We need the boom that carries one motor of a six-rotor aircraft. Datum is its inner end.

There it sits in a 16.1 mm clamp bore, 24.5 mm deep, with an M2.5 locating screw from above at 4 mm. At the outer end a two-part motor pod grips a 16 mm diameter. The rotor axis crosses at 229.5 mm, and the boom should end 2 mm beyond it. A 3 mm peg in the pod enters from below at 221.5 mm to set the pod upright.

Three motor leads run inside, and their plugs, a bundle 9.4 mm across, must slide in and out at the outer end.

Full thrust is 12.3 N upward at the rotor axis. The aircraft is short of mass, so grams count. It's a part that crews break and replace; allow for 1,800 a year.

The clamp and pod fix the outside at 16 mm, which leaves material and wall to choose. I use phenolic laminate tube with a 1 mm wall, sawn to 231.5 mm. It weighs about 15 g, against 29 g for the same tube in aluminium, and it is cheap to replace.

Bending is worst at the clamp's mouth: 12.3 N × 205 mm = 2.5 N·m, and on a section modulus of 166 mm³ that is 15 MPa. The laminate bears about 100 MPa. The tip rises about 3.3 mm at full thrust, taking 8 GPa for the stiffness, so vibration should be checked in flight.

The 14 mm bore passes the plugs easily. Two holes are drilled through one wall only: 2.7 mm on top at 4 mm, and 3.1 mm underneath at 221.5 mm. The first lies deep inside the clamp and the second close to the motor, both away from the highest bending.

CAD program (FreeCAD, mm):

```python
"""Arm tube, along z from its inner end; its top faces -X."""

import FreeCAD as App
import Part
from FreeCAD import Vector

MOTOR_CIRCLE = 650
CLEAR = {2.5: 2.7, 3: 3.2}
TUBE_WALL = 1
PIVOT_R = 81
ARM_L = MOTOR_CIRCLE / 2 - PIVOT_R
ARM_D = 16
TUBE_START = 14.5
DOWEL_X = 18.5
TUBE_PAST = 2
PEG_X = -8
PEG_HOLE_D = 3.1
ARM_TUBE_L = ARM_L + TUBE_PAST - TUBE_START


def tube(d, length, wall=TUBE_WALL):
    """Roll-wrapped tube, along z from 0."""
    return Part.makeCylinder(d / 2, length).cut(Part.makeCylinder(d / 2 - wall, length))


ARM_TUBE_HOLES = [(DOWEL_X - TUBE_START, -1, CLEAR[2.5]), (ARM_L + PEG_X - TUBE_START, 1, PEG_HOLE_D)]  # from the root, side, diameter

arm = tube(ARM_D, ARM_TUBE_L)
for z, side, d in ARM_TUBE_HOLES:
    arm = arm.cut(Part.makeCylinder(d / 2, ARM_D, Vector(0, 0, z), Vector(side, 0, 0)))

result = arm
Part.show(result)
```
